Between a steering servo and its horn sits a spring that yields when a wheel hits something. This part turns with the servo and drives the spring. Datum: the servo's end face, z along its shaft.

- Shaft: 4.8 mm spline, 20 teeth 0.3 mm deep, up to z 3.3; M2 thread inside.
- Horn: turns on a 3 mm screw shoulder that must seat at z 8.5. Its underside is at z 8.65, and its finger hangs down at radius 8 to 10.2.
- Torsion spring: 1.1 mm wire, 8.7 mm inside. Its two legs run outward 28 degrees either side of the middle, at z 3.1 and z 8. Each leaves the coil in a bend of 1.6 mm radius, toward the middle, and is straight from radius 6.3 outward.
- The legs must hold this part in line with the horn's finger, and either leg must yield.
- Torque: 0.07 N m when the spring yields, 0.13 after 30 degrees more.
- 20 a year.

The hub needs a core inside the coil and a finger outside it, joined below the spring. Printed PA12 makes that in one piece. The fine spline can't be printed accurately enough, so it is broached afterwards, with 0.04 mm of play. A 4.1 mm relief beyond the spline takes the chips.

The core is 8 mm across, which leaves the coil 0.7 mm to wind tighter. It is 8 mm long, from z 0.5 to 8.5, where the screw's shoulder seats.

A 2 mm arm passes under the coil to the finger, which stands at radius 5.9 to 7.7. That is 0.3 mm inside the horn's finger. The finger's sides follow the legs' angle, so that the wire can lie flat against them. Sharp inner corners would cut 0.08 mm into the legs' bends, so both are rounded to 0.5 mm.

At 0.13 N m a leg presses with about 19 N. On the upper leg, 5.5 mm above the arm, that bends the finger sideways and outward, to roughly 30 MPa, still under PA12's 48.

The arm needs more width than the finger. Between the legs' angles it would be only 3 mm wide where it leaves the core, and the leg's sideways 17 N, 6.5 mm above the arm's middle, twists it with 110 N mm. That would be 40 MPa of shear, and with the outward bending about 75 MPa in all, against 48. So the arm is 8 mm wide, like the core, which brings it to about 25 MPa. It passes under the legs, and its round end, at radius 7.7, stays inside the horn's finger.

CAD program (FreeCAD, mm):

```python
"""Saver hub. On the servo's spline; the spring's legs hold its finger in line with the horn's.

The servo's end face is at z = 26.7 here. The socket is drawn at the spline's own size, without the broach's play.
"""

import math
import FreeCAD as App
import Part
from FreeCAD import Vector


def sin(degrees):
    return math.sin(math.radians(degrees))


def cos(degrees):
    return math.cos(math.radians(degrees))


ROD_THREAD = 2
SERVO_CAP = 26.7
SPLINE = (4.8, 30, 20)
SPLINE_DEPTH = 0.3
SAVER_D = 8
SAVER_HUB_L = 8
SAVER_ARM_T = 2
HUB_FINGER = (5.9, 7.7)
FINGER_R = 0.5
SAVER_WIRE = 1.1
SAVER_SPREAD = 28


def polar(radius, angle):
    return radius * cos(angle), radius * sin(angle)


def rod(centre, d, start, end):
    """A round boss or hole along z."""
    return Part.makeCylinder(d / 2, end - start, Vector(*centre, start))


HUB_Z = SERVO_CAP + 0.5
HORN_Z = HUB_Z + SAVER_HUB_L


def serration(d):
    """The corners of a micro servo's 20-tooth output spline."""
    corners = 2 * SPLINE[2]
    return [polar(d / 2 - SPLINE_DEPTH * (k % 2), 360 * k / corners) for k in range(corners)]


def between_legs(inner, outer):
    """The part of a ring that lies between the saver spring's legs."""
    # each side runs half a wire from the axis, at the legs' angle
    inner_angle = SAVER_SPREAD - math.degrees(math.asin(SAVER_WIRE / 2 / inner))
    outer_angle = SAVER_SPREAD - math.degrees(math.asin(SAVER_WIRE / 2 / outer))
    a = Vector(*polar(inner, -inner_angle), HUB_Z)
    b = Vector(*polar(outer, -outer_angle), HUB_Z)
    c = Vector(*polar(outer, outer_angle), HUB_Z)
    d = Vector(*polar(inner, inner_angle), HUB_Z)
    return Part.Face(Part.Wire([
        Part.LineSegment(a, b).toShape(),
        Part.Arc(b, Vector(outer, 0, HUB_Z), c).toShape(),
        Part.LineSegment(c, d).toShape(),
        Part.Arc(d, Vector(inner, 0, HUB_Z), a).toShape(),
    ]))


def hub_arm():
    """As wide as the core; its round end stays inside the horn's finger."""
    y = SAVER_D / 2
    x = math.sqrt(HUB_FINGER[1] ** 2 - y ** 2)
    a, b = Vector(0, -y, HUB_Z), Vector(x, -y, HUB_Z)
    c, d = Vector(x, y, HUB_Z), Vector(0, y, HUB_Z)
    profile = Part.Face(Part.Wire([
        Part.LineSegment(a, b).toShape(),
        Part.Arc(b, Vector(HUB_FINGER[1], 0, HUB_Z), c).toShape(),
        Part.LineSegment(c, d).toShape(),
        Part.LineSegment(d, a).toShape(),
    ]))
    return profile.extrude(Vector(0, 0, SAVER_ARM_T))


def hub_finger():
    """Its inner corners are rounded, to clear the bends of the spring's legs."""
    finger = between_legs(*HUB_FINGER).extrude(Vector(0, 0, SAVER_HUB_L))
    corners = [e for e in finger.Edges
               if e.BoundBox.ZLength > SAVER_HUB_L / 2 and e.CenterOfMass.x < HUB_FINGER[0]]
    return finger.makeFillet(FINGER_R, corners)


hub = hub_arm().fuse(hub_finger()).removeSplitter()
hub = hub.fuse(rod((0, 0), SAVER_D, HUB_Z, HORN_Z)).removeSplitter()

points = [Vector(x, y, HUB_Z) for x, y in serration(SPLINE[0])]
socket = Part.Face(Part.makePolygon(points + points[:1]))
hub = hub.cut(socket.extrude(Vector(0, 0, SPLINE[1] - HUB_Z)))
hub = hub.cut(rod((0, 0), SPLINE[0] - 2 * SPLINE_DEPTH - 0.1, HUB_Z, SPLINE[1] + 1))  # room for the broach's chips
hub = hub.cut(rod((0, 0), ROD_THREAD + 0.1, SPLINE[1], HORN_Z))

result = hub.removeSplitter()
Part.show(result)
```
